- Covers the root of a prosthetic thumb, between the palm's rubber cover and the thumb's hard shell, against dust, sweat and pinched skin.
- Datum: wrist centre; x toward the thumb side, palm toward -y, z up.
- The thumb swings 68° about a vertical axis at (15.6, -20.6), from 79° off x toward the palm round to the thumb side. Backing out the adjusting screw adds up to 12° at the palm end. The thumb also flexes by up to 40°, which pushes its shell 15 mm out along its own length.
- Beneath: a bracket with a 13 mm hub up to z = 31, an 18 mm rim, and an arm reaching 24 mm from the axis.
- Upper end, with the thumb open and at the palm end of its 68° swing: the shell is an oval of about 25 x 24 mm, centred 31 mm from the swing axis at z = 32 and leaning out 36°. It has a barb 0.5 mm high.
- Lower end: the outer face of the palm cover. Under the thumb's root the edge must clear the wrist, 50 mm across below z = 0, and the rear chassis: a 45 mm flange up to z = 2.5, and a lug of 4.5 mm radius round the swing axis up to z = 6.
- A hex key must reach an adjusting screw through the crease beside the palm cover, at (-3, -23, 19.5).
- Wiped down between users; 250 a year.

The swing is the hard part: over 68°, or 80° with the adjusting screw backed out, one flank must lengthen while the other shortens, and a plain sleeve would resist the thumb or buckle. I mould pleats into it. Nine creases run round its flanks and underside. The five nearest the root are 3 mm deep on the flanks, and the rest fade to 1.1 mm toward the shell, where little moves.

Above, the flexing rules. At the full 40° the gap between palm cover and shell closes there from about 25 mm to 4 mm, and creases of 0.3 to 1.1 mm couldn't take that up: the top would buckle. So one outward fold replaces them on top. I mould it 6 mm high, enough to send the wall outward. At full flexion its 28 mm of wall stand about 12 mm high, as a double wall of 3 mm in the 4 mm left. Moulded 10 mm high, it would thin to about 0.5 mm on its steep side.

Below, the flexing does the opposite. The way from the lower edge round the bracket's arm to the shell grows from about 55 mm to 69 mm, and creases of 1.1 mm would give only about 4 mm of those 14. The rest would pull at the cuff, and at the lower edge where it is free beside the wrist. The six creases nearest the shell are therefore 2 to 3.5 mm deep below, and all nine together give about 15 mm. The other three stay at 1.1 mm there: the chassis' lug and the end of the thumb's lead screw lie just above them, and a 3 mm crease would rub on the turning screw. The 2 mm one passes close under the bracket's arm. The tightest spot is at the 3.5 mm crease nearest the root: as moulded, it clears the end of the turning screw by only about 0.1 mm when the thumb has flexed 6 to 7°. The screw may brush it there, so look for rubbing at that crease on the first boots.

EPDM stands sweat and wiping, and compression moulding over a core gives a 1.5 mm wall, which thins to about 0.7 mm on the steep sides of the deep creases and of the fold. There it folds easily, but will also wear through first. The finished boot is stretched off the core.

The cuff is moulded 0.3 mm smaller all round than the shell, so it grips by its own tension, and an inner groove drops over the shell's barb. The lower edge is shaped to the palm cover and glued there. A 3.4 mm port in that crease lets the key through without lifting the boot.

Two openings would let dust and sweat in: the port, and a 1.5 mm gap beside the wrist, where the lower edge is free. A push-in EPDM plug, 3.8 mm across with a 6 mm head, closes the port and comes out for the key. A bead of soft MS-polymer sealant closes the gap all along the free edge, against the chassis' flange and lug. The edge is primed first, as little sticks to bare EPDM, and the bead keeps off the wrist, which must turn. Whoever takes the boot off cuts the bead and lays a new one.

The part in CadQuery (millimetres):

```python
"""Thumb boot."""

import math
import cadquery as cq

ARCH_X, ARCH_R = 25, 220  # the palm's shape falls toward the little finger on this arc
WRIST_D = 50
FLANGE_R = 22.5
WALL_X = (-9, 6)
BLOCK_X = 19
BLOCK_BACK = -9.5
SWING_AT = (15.6, -20.6)
OPPOSED = -79
TRUNNION = (17, 12.6)
THUMB_LEAN = 36
THUMB_LENGTH = 72
THUMB_AXIS_U = 1.5
HUB_Z = (17, 31)
LUG_R = 4.5
LUG_TOP = 6
STOP_ANGLE = 108
STOP_T = 5
ALIGN_ANGLE = 14
ALIGN_R = 7.8
KEY_PORT, KEY_REACH = 3.4, 17  # with the thumb held as for the pinch grip, a key reaches the adjusting screw through a port in the crease between boot and palm cover; a 3.8 mm plug closes it
BLOCK_FRONT = -15.5
SHELL_BARB = 0.5
SHELL_ROWS = [(-55, -10.2, 13.8, 11.4), (-48, -10.7, 14.6, 11.8), (-42, -11, 14.8, 11.6), (-34, -10.8, 14.4, 11.1), (-26, -9.9, 14.2, 10.6), (-18, -8.7, 13.8, 10.3), (-9, -7.4, 12.8, 10), (0, -6.8, 11, 9.5), (7, -6, 10, 8.6)]
BOOT_ROWS = [(-21, 45, -21, 9, 11), (-13, 50.5, -13, 3.5, 18.5), (-6, 52, -6, 0, 21), (0, 51, 1, -3, 20.5), (5, 48, 7, -5.5, 18.8), (9, 45.6, 13.5, -5.6, 17),
             (12.2, 44, 20.4, -2.2, 15.6), (14.8, 43.2, 26.6, 4.4, 14.8), (17, 42.7, 33, 11.2, 14.2), (18.8, 42.3, 38.6, 18.7, 13.6), (20.2, 41.9, 43, 25.3, 13)]
BOOT_CREASES = [(3, 3, 1.1), (3.67, 3, 1.1), (4.33, 3, 1.1), (5, 3, 3.5), (5.83, 3, 3.5), (6.67, 2.6, 2), (7.5, 2, 3), (8.33, 1.3, 3), (9, 1.1, 3)]  # fractional row, depth on the flanks, which unfold as the thumb swings, and depth below, which unfolds as it flexes
FOLD_R, FOLD_SPREAD, FOLD_HIGH = 6, 5.5, 6  # the outward fold across the top, which rises as the thumb flexes; its place is measured from the swing axis
BOOT_WALL, CUFF, CUFF_STRETCH = 1.5, -47, 0.3
PALM_ROWS = [(0, -23, 22.5, -20, 24.2, 2.1, 2.1, 0, 0), (7, -28, 27, -22, 24.8, 2.4, 2.3, 0, 0), (14, -32.3, 32, -22.8, 25, 2.7, 2.4, 0, 0), (26, -35.7, 36.8, -23, 25, 3.2, 2.5, 0, 0.5),
             (40, -38.8, 39.5, -22.5, 25, 4, 2.6, 0.3, 1.8), (55, -41.2, 39.8, -20.8, 24.8, 4.8, 2.6, 2.4, 3), (71, -43.2, 39.5, -18.6, 24.4, 5.2, 2.5, 4.6, 3.2),
             (77, -43.4, 39.4, -17.2, 24.1, 5.2, 2.5, 5.4, 3), (81, -43.4, 39.3, -14.6, 24, 5.2, 2.5, 6.4, 2.6), (86, -43.4, 39.2, -9, 23.8, 4.8, 2.5, 5, 2), (96, -43.4, 39.2, -8, 23.6, 4.8, 2.5, 5, 2)]
THENAR = [(0, 0), (14, 0), (34, 5), (52, 5.5), (74, 0), (96, 0)]  # the corner gives way to the thumb in the key grip
PALM_MID = 2
PALM_FOOT, PALM_LIP = 3, 80.5


def turned(p, angle):
    """(u, v) after flexing by the angle; u runs toward the thumb's gripping side, v along the thumb."""
    c, s = math.cos(math.radians(angle)), math.sin(math.radians(angle))
    return p[0] * c + p[1] * s, p[1] * c - p[0] * s


def polar(r, angle, centre=(0, 0)):
    return centre[0] + r * math.cos(math.radians(angle)), centre[1] + r * math.sin(math.radians(angle))


def on_bracket(p):
    """(r, z) of a point (u, v) of the open thumb."""
    u, v = turned((p[0] - THUMB_AXIS_U, p[1] + THUMB_LENGTH), -THUMB_LEAN)
    return TRUNNION[0] - u, TRUNNION[1] + v


SWING_FRAME = cq.Location((*SWING_AT, 0), (0, 0, 1), OPPOSED - 90)
THUMB_ON_BRACKET = cq.Location((0, *on_bracket((0, 0))), (1, 0, 0), -THUMB_LEAN)
ALIGN_FRAME = cq.Location((0, 0, 0), (0, 0, 1), STOP_ANGLE - OPPOSED + 90 + ALIGN_ANGLE) * cq.Location((ALIGN_R, 0, HUB_Z[0] + STOP_T / 2))
PORT_AT = (SWING_FRAME * ALIGN_FRAME * cq.Location((0, KEY_REACH, 0))).toTuple()[0]
PORT_FRAME = cq.Location(PORT_AT, (0, 0, 1), OPPOSED)


def wrap(plane, *circles):
    """The outline of a band laid anticlockwise round circles (x, y, r); it passes inside those with a negative radius."""
    normals = [math.degrees(math.atan2(b[1] - a[1], b[0] - a[0]) - math.acos((a[2] - b[2]) / math.dist(a[:2], b[:2]))) for a, b in zip(circles, circles[1:] + circles[:1])]
    turns = []
    for k, (x, y, r) in enumerate(circles):
        sweep_angle = (normals[k] - normals[k - 1]) % 360 - 360 * (r < 0)
        turns.append([polar(r, normals[k - 1] + sweep_angle * t, (x, y)) for t in ((0, 0.5, 1) if r else (0,))])
    outline = plane.moveTo(*turns[-1][-1])
    for turn in turns:
        outline = outline.lineTo(*turn[0])
        if len(turn) == 3:
            outline = outline.threePointArc(turn[1], turn[2])
    return outline.close()


def rod(d, start, end):
    way = cq.Vector(end) - cq.Vector(start)
    return cq.Solid.makeCylinder(d / 2, way.Length, cq.Vector(start), way)


def between(rows, at):
    """The row at a place between the given ones, on smooth curves that never overshoot."""
    k = max([0] + [i for i, row in enumerate(rows[:-1]) if row[0] <= at])
    h = rows[k + 1][0] - rows[k][0]
    t, out = (at - rows[k][0]) / h, []
    for c in range(1, len(rows[0])):
        rates = [(rows[i + 1][c] - rows[i][c]) / (rows[i + 1][0] - rows[i][0]) for i in (max(k - 1, 0), k, min(k + 1, len(rows) - 2))]
        p, q = (2 * a * b / (a + b) if a * b > 0 else 0 for a, b in zip(rates, rates[1:]))
        out.append((1 + 2 * t) * (1 - t) ** 2 * rows[k][c] + t * (1 - t) ** 2 * h * p + t * t * (3 - 2 * t) * rows[k + 1][c] + t * t * (t - 1) * h * q)
    return out


def oval(angle, fullness):
    """A point of the unit superellipse."""
    c, s = polar(1, angle)
    r = (abs(c) ** fullness + abs(s) ** fullness) ** (-1 / fullness)
    return r * c, r * s


def skin(rings):
    """A smooth solid through rings of points."""
    return cq.Solid.makeLoft([cq.Wire.assembleEdges([cq.Edge.makeSpline(ring, periodic=True, parameters=list(range(len(ring) + 1)))]) for ring in rings])


def thumb_lug(plane, grow=0):
    """Plan of what the rear chassis carries in front of the wrist."""
    x, y = SWING_AT
    return wrap(plane, (x, y, LUG_R + grow), (BLOCK_X + grow, BLOCK_BACK, 0), (WALL_X[0], BLOCK_BACK, 0), (WALL_X[0], BLOCK_FRONT - grow, 0), (3, BLOCK_FRONT - 6.5, grow - 6.5))


def cuff_plug(v, grow, length):
    """The shell's section under the boot's cuff, grown all round, laid at v and extruded."""
    back, front, half = between(SHELL_ROWS, CUFF - BOOT_WALL)
    ring = [cq.Vector(c * (half + grow), -THUMB_AXIS_U - s * (abs((front if s > 0 else back) - THUMB_AXIS_U) + grow), v) for c, s in (oval(a, 2.6) for a in range(234, 594, 18))]
    section = cq.Face.makeFromWires(cq.Wire.assembleEdges([cq.Edge.makeSpline(ring[::-1], periodic=True)]))
    return cq.Solid.extrudeLinear(section, section.normalAt() * length).moved(SWING_FRAME * THUMB_ON_BRACKET)


def arch_drop(x):
    return ARCH_R - math.sqrt(ARCH_R ** 2 - (x - ARCH_X) ** 2)


def palm_point(z, angle):
    """A point of the palm's skin; the angle runs from the thumb's side round the back."""
    x0, x1, _, back, full_front, full_back, _, _ = between(PALM_ROWS, z)
    behind = angle % 360 < 180
    c, s = oval(angle, full_back if behind else full_front)
    x = (x0 + x1) / 2 + c * (x1 - x0) / 2
    _, _, front, _, _, _, hollow, fall = between(PALM_ROWS, min(z + arch_drop(x) * z / PALM_LIP, PALM_ROWS[-1][0]))
    deep = back - PALM_MID if behind else PALM_MID - front - hollow * math.cos(c * math.pi / 2) ** 2 - fall * c - between(THENAR, z)[0] * max(c, 0) ** 2
    return cq.Vector(x, PALM_MID + s * deep, z)


def palm_skin():
    """The palm's body."""
    return skin([[palm_point(h, a) for a in range(70, 430, 10)] for h in range(0, PALM_ROWS[-1][0] + 1, 3)])


def boot_skin(inset=0):
    rows, rings = [(k, *row) for k, row in enumerate(BOOT_ROWS)], []
    for step in range(0 if not inset else 1, 6 * (len(rows) - 1) + 1):
        r1, z1, r0, z0, half = between(rows, step / 6)
        at, deep, below = min(BOOT_CREASES, key=lambda crease: abs(step / 6 - crease[0]))
        crease = math.exp(-((step / 6 - at) / 0.19) ** 2)
        fold = FOLD_HIGH * math.exp(-((r1 - FOLD_R) / FOLD_SPREAD) ** 2)
        low, high = cq.Vector(0, r0, z0), cq.Vector(0, r1, z1)
        centre = low + (high - low) * between([(0, 0.5), (5, 0.5), (len(rows) - 1, 0.39)], step / 6)[0]
        ring = []
        for angle in range(255, 615, 15):
            c, s = oval(angle, between([(0, 2.2), (3, 2.3), (len(rows) - 1, 2.6)], step / 6)[0])
            sunk = inset + crease * (deep * c ** 2 + below * min(s, 0) ** 2) - fold * max(s, 0) ** 2
            reach = (high if s > 0 else low) - centre
            ring.append(centre + cq.Vector(c * (half - sunk), 0, 0) + reach * (abs(s) * (1 - sunk / reach.Length)))
        rings.append(ring)
    return skin(rings).moved(SWING_FRAME)


def beyond_cuff(inset=0):
    space = cq.Workplane("XY", origin=(-25, -21, CUFF - inset)).box(50, 46, 15 + inset, centered=False)
    return space.val().moved(SWING_FRAME * THUMB_ON_BRACKET)


def boot_room():
    """What the boot's core forms: the inside, the groove for the shell's barb, and the cuff, which is stretched round the shell."""
    return (
        cq.Workplane(obj=boot_skin(BOOT_WALL))
        .cut(beyond_cuff(BOOT_WALL))
        .union(cuff_plug(CUFF - BOOT_WALL + 0.1, SHELL_BARB - CUFF_STRETCH, -1.6))
        .union(cuff_plug(CUFF - BOOT_WALL - 0.2, -CUFF_STRETCH, 8))
    )


def boot_outside():
    return (
        cq.Workplane(obj=boot_skin())
        .cut(palm_skin())
        .cut(beyond_cuff())
        # a bead of sealant joins this free edge to the chassis
        .cut(rod(WRIST_D + 3, (0, 0, -12), (0, 0, 0.3)))
        .cut(rod(2 * FLANGE_R + 0.6, (0, 0, -1), (0, 0, PALM_FOOT)))
        .cut(thumb_lug(cq.Workplane("XY", origin=(0, 0, -1)), 0.3).extrude(LUG_TOP + 1.3))
        .cut(rod(KEY_PORT, (0, -6, 0), (0, 4, 0)).moved(PORT_FRAME))
    )


result = boot_outside().cut(boot_room())
```
